Job: an anchor for the lower screw of a removable front cover, one in each front corner of a polypropylene drip tray. That makes 400 a year.

Measure y back from the tray's front and z up from the bench, in mm. The tray floor's top is at z = 18. The front wall's rear face is at y = 12, and the side wall's inner face is 12.5 outside the screw's line; both walls end at z = 43. The cover leans back 10° from the vertical; its rear face passes y = 17.6 at z = 43. An M6 screw comes through it square to that face at y = 19.6, z = 54.1, and reaches 14.5 beyond.

Behind, keep clear of y = 55. The cover's weight rests on the front wall, so the anchor bears only the screw's hand-tight pull, but the screw comes out at each service. Splashes of clean water are normal.

A metal bracket would need screws through the tray, and each would be a leak. A polypropylene block can be welded to floor and side wall without a hole, so that is what I use.

Its profile is routed from plate and is 25 mm wide, which puts the screw in its middle and one flank against the side wall. It stands on the floor from y = 12 to 42 and rises to z = 72. The front above z = 39 leans back 10° and lies flat on the cover. Below that, the profile slopes forward to meet the front wall at z = 33, with a 6 mm radius in the bend.

The M6 hole is square to the leaning face and 18 mm deep: 14.5 for the screw and some room at its tip. More than two diameters of thread suit a soft plastic and repeated use. About 4 mm of plastic remains behind the hole.

CAD program (CadQuery, mm):

```python
"""Cover cleat, drawn on its side: the solid's x is the brief's y, its y is the brief's z, and its z runs across the cleat from the screw's line.
spot and lean_y give y and z as the brief measures them."""

from math import cos, radians, sin, tan
import cadquery as cq

WIDTH = 527
TILT = 10
AXIS_X, AXIS_Y, AXIS_Z = 4, 54, 376  # a point on the leaning plane from which depths d are measured; the cover's front lies PANEL_D behind it
COS, SIN, TAN = cos(radians(TILT)), sin(radians(TILT)), tan(radians(TILT))


def spot(x, v, d):
    return AXIS_X + x, AXIS_Y + d * COS + v * SIN, AXIS_Z - d * SIN + v * COS


def lean_y(z, d):
    """y of the leaning plane at depth d, at height z."""
    return AXIS_Y + d / COS + (z - AXIS_Z) * TAN


SHEET = 12
INNER_W = WIDTH - 2 * SHEET
PLINTH_H = 43
PANEL_D = 10
PANEL_BACK_D = PANEL_D + SHEET
COVER_SCREW_X, COVER_SCREW_V = 239, -323
FOOT_H = 6
FLOOR_Z = FOOT_H + SHEET
CLEAT_W, CLEAT_REAR, CLEAT_TOP, CLEAT_TAP_L = INNER_W - 2 * COVER_SCREW_X, 42, 72, 18

knee = (lean_y(PLINTH_H - 4, PANEL_BACK_D), PLINTH_H - 4)
body = (
    cq.Workplane("XY")
    .workplane(offset=-CLEAT_W / 2)
    .polyline([
        (SHEET, FLOOR_Z),
        (CLEAT_REAR, FLOOR_Z),
        (CLEAT_REAR, CLEAT_TOP),
        (lean_y(CLEAT_TOP, PANEL_BACK_D), CLEAT_TOP),
        knee,
        (SHEET, PLINTH_H - 10),
    ])
    .close()
    .extrude(CLEAT_W)
    .edges("|Z")
    .edges(cq.selectors.NearestToPointSelector((*knee, 0)))
    .fillet(6)
)

tap_start = (*spot(0, COVER_SCREW_V, PANEL_BACK_D)[1:], 0)
tap = (
    cq.Workplane(cq.Plane(origin=tap_start, xDir=(0, 0, 1), normal=(COS, -SIN, 0)))
    .circle(6 / 2)
    .extrude(CLEAT_TAP_L)
)

result = body.cut(tap)
```
